This part closes the top of a gas-tight robot hull and carries its water cannon. It lies on two side plates, 448 mm over their outer faces, and on the 1077 mm long hull's end walls; measure y from the front edge and x from the centre line. Battery and drives need openings 376 mm wide, at y 38 to 325 and 563 to 1030, under lids held by M8 screws 12 mm outside the openings, 14 and 16 of them. The cannon's pedestal has feet at x ±152, y 373, 441 and 509, each held by an M8 stud welded onto this part, with a bulkhead below y 438, and brings 3 kN of recoil acting 523 mm above the roof. Side panels fix to the long edges with M6 screws at y 87, 337, 617 and 937, and a nose cover locates on 5 mm pins at x ±180, y 7. Inside pressure reaches 0.45 bar. 100 a year.

The recoil decides the thickness. It makes 3 kN × 0.523 m = 1.57 kN·m, and the outer rows of feet are 136 mm apart, so each outer foot pulls or pushes with 5.8 kN. The feet stand 64 mm inside the side plates. Taking a strip 100 mm wide, 5.8 kN × 64 mm over 2690 mm³ gives 138 MPa in 12.7 mm plate, against a yield of 235 MPa.

I cut it from one flat S235 plate by laser, which welds readily to the sides, and leave 238 mm of plate between the openings for the pedestal. The openings have 10 mm corner radii.

The same thickness gives the lid screws a full thread without welded nuts. It also takes M6 threads in its edge, with 3.3 mm of steel above and below. These are blind, 12 mm deep, and their drilled cores stop 6 mm short of the nearest lid screw. The pin holes are blind too, 8 mm deep, so neither opens into the hull.

The part in CadQuery (millimetres):

```python
"""Hull roof, with its underside at z 0. The front edge is at y -487, so each y here is 487 less than when measured from that edge."""

import cadquery as cq

T_ROOF = 12.7
PITCH = {3: 0.5, 4: 0.7, 5: 0.8, 6: 1, 8: 1.25, 10: 1.5, 12: 1.75, 20: 2.5}
SIDES = (1, -1)  # left, right
HULL_HALF = 224
HULL_FRONT = -487
HULL_REAR = 590
HATCH_HALF = 188
FRONT_HATCH, REAR_HATCH = (-449, -162), (76, 543)
SIDE_SCREWS = (-400, -150, 130, 450)
NOSE_PINS = [(s * 180, HULL_FRONT + 7) for s in SIDES]


def holes(plane, points, d, depth):
    """Cylinders to cut away, running along the plane's normal, or against it if the depth is negative."""
    return plane.pushPoints(points).circle(d / 2).extrude(depth)


def blind_threads(plane, points, d, depth, way):
    """Tapped holes, with the core drilled two pitches further."""
    thread = holes(plane, points, d, way * depth)
    core = holes(cq.Workplane(plane.plane), points, round(d - PITCH[d], 1), way * (depth + 2 * PITCH[d]))
    return thread.union(core)


def round_a_frame(u, v0, v1, along, between):
    """Screw places round a rectangle: so many along each side, and so many more at each end."""
    return ([(s * u, v0 + (v1 - v0) * k / (along - 1)) for s in SIDES for k in range(along)]
            + [(-u + 2 * u * (k + 1) / (between + 1), v) for v in (v0, v1) for k in range(between)])


FRONT_LID_SCREWS = round_a_frame(HATCH_HALF + 12, FRONT_HATCH[0] - 12, FRONT_HATCH[1] + 12, 4, 3)
REAR_LID_SCREWS = round_a_frame(HATCH_HALF + 12, REAR_HATCH[0] - 12, REAR_HATCH[1] + 12, 5, 3)

piece = cq.Workplane("XY", origin=(0, HULL_FRONT, 0)).box(
    2 * HULL_HALF, HULL_REAR - HULL_FRONT, T_ROOF, centered=(True, False, False)
)
for v0, v1 in (FRONT_HATCH, REAR_HATCH):
    piece = piece.cut(
        cq.Workplane("XY", origin=(0, (v0 + v1) / 2, 0))
        .rect(2 * HATCH_HALF, v1 - v0)
        .extrude(T_ROOF)
        .edges("|Z")
        .fillet(10)
    )
piece = piece.cut(holes(cq.Workplane("XY"), FRONT_LID_SCREWS + REAR_LID_SCREWS, 8, T_ROOF))
piece = piece.cut(holes(cq.Workplane("XY", origin=(0, 0, T_ROOF)), NOSE_PINS, 5, -8))
for s in SIDES:
    edge = cq.Workplane("YZ", origin=(s * HULL_HALF, 0, T_ROOF / 2))
    piece = piece.cut(blind_threads(edge, [(y, 0) for y in SIDE_SCREWS], 6, 12, -s))

result = piece
```
